Design the moving contact of an 8 A circuit breaker. It swings 18° about a pivot, which is the datum for all positions here, with the contacts closed.

- A plastic carrier is moulded round its root. The plastic reaches from 3.2 to 10.8 mm behind the pivot, from 3.2 mm below to 2.6 mm above it, and is 5.8 mm wide.
- The fixed contact is a silver-tin-oxide pad, 4 x 4 mm, centred 19.5 mm behind the pivot and with its face 3.5 mm below it. The contact force is 4 N.
- A 1 mm² flexible lead is welded to the left side, 12.7 mm behind the pivot.
- At 15.2 mm it passes through a slot 2.8 mm wide in an arc shield.
- When open, it must be at least 5 mm from the pad. The arc should then jump from its end to a steel runner, whose upright face is 25.1 mm behind the pivot.

The supply is 277 V AC. We make 200,000 a year.

Copper carries the current with almost no loss, and a flat arm can be blanked in one stroke. The strip is 1.52 mm thick, which leaves 0.6 mm on each side in the shield's slot. Silver plating keeps the contact face from oxidising.

From lead to pad the section is at least 2.7 × 1.5 = 4 mm², so 7 mm of copper has about 0.03 milliohm and makes 2 mW at 8 A. The 4 N bends the arm most where it leaves the plastic: 4 × 8.7 = 35 N·mm on a section 2.5 mm high gives about 21 MPa.

The root is a dovetail, 3.6 mm high at the end and 2.3 mm at the neck, so it can't pull out of the plastic.

The arm dips to a flat contact face 3.5 mm below the pivot, with 2 mm radii at both ends. At 18° it stands 5.7 mm off the pad. Beyond the face the end slopes up to a nose that comes within about 2 mm of the runner when open, so the arc has a short jump.

The model, in OpenSCAD:

```openscad
// Moving contact, closed and lying on its side: X to the rear, Y up, Z across, with the pivot at the origin.
// PIVOT and TIP_AT are places in the whole breaker; only the difference between them counts here.

$fn = 96;

PIVOT = [-43, 6];
ARM_T = 1.52;
TIP_AT = [-23.5, 1.5];
TIP = [4, 1, 4];

ARM_FACE = TIP_AT.y + TIP[1] - PIVOT.y;
ARM_EDGE = [
    [5, -2, 0.6], [8.5, -1.3, 2], [15, -1.3, 2],
    [17.6, ARM_FACE, 2], [21.6, ARM_FACE, 2],
    [24.4, -0.6, 0.8], [23, 0.4, 0.8],
    [16, 1.8, 2], [8.5, 1, 2], [5, 1.6, 0.6]
];

function xy(c) = [c.x, c.y];
function unit(v) = v / norm(v);

// Points of the arc of radius r that rounds corner p between its neighbours a and b.
function round_corner(a, p, b, r) =
    let (
        u = unit(a - p),
        v = unit(b - p),
        half = acos(u * v) / 2,
        centre = p + unit(u + v) * r / sin(half),
        from = p + u * r / tan(half) - centre,
        start = atan2(from.y, from.x),
        sweep = (180 - 2 * half) * sign(u.y * v.x - u.x * v.y),
        steps = ceil(abs(sweep) / 360 * $fn)
    )
    [for (i = [0 : steps])
        let (t = start + sweep * i / steps)
        centre + r * [cos(t), sin(t)]];

// A polygon; the third number rounds that corner.
module outline(corners) {
    n = len(corners);
    polygon([
        for (i = [0 : n - 1])
            each round_corner(
                xy(corners[(i + n - 1) % n]),
                xy(corners[i]),
                xy(corners[(i + 1) % n]),
                corners[i][2]
            )
    ]);
}

linear_extrude(height = ARM_T, center = true)
    outline(ARM_EDGE);
```
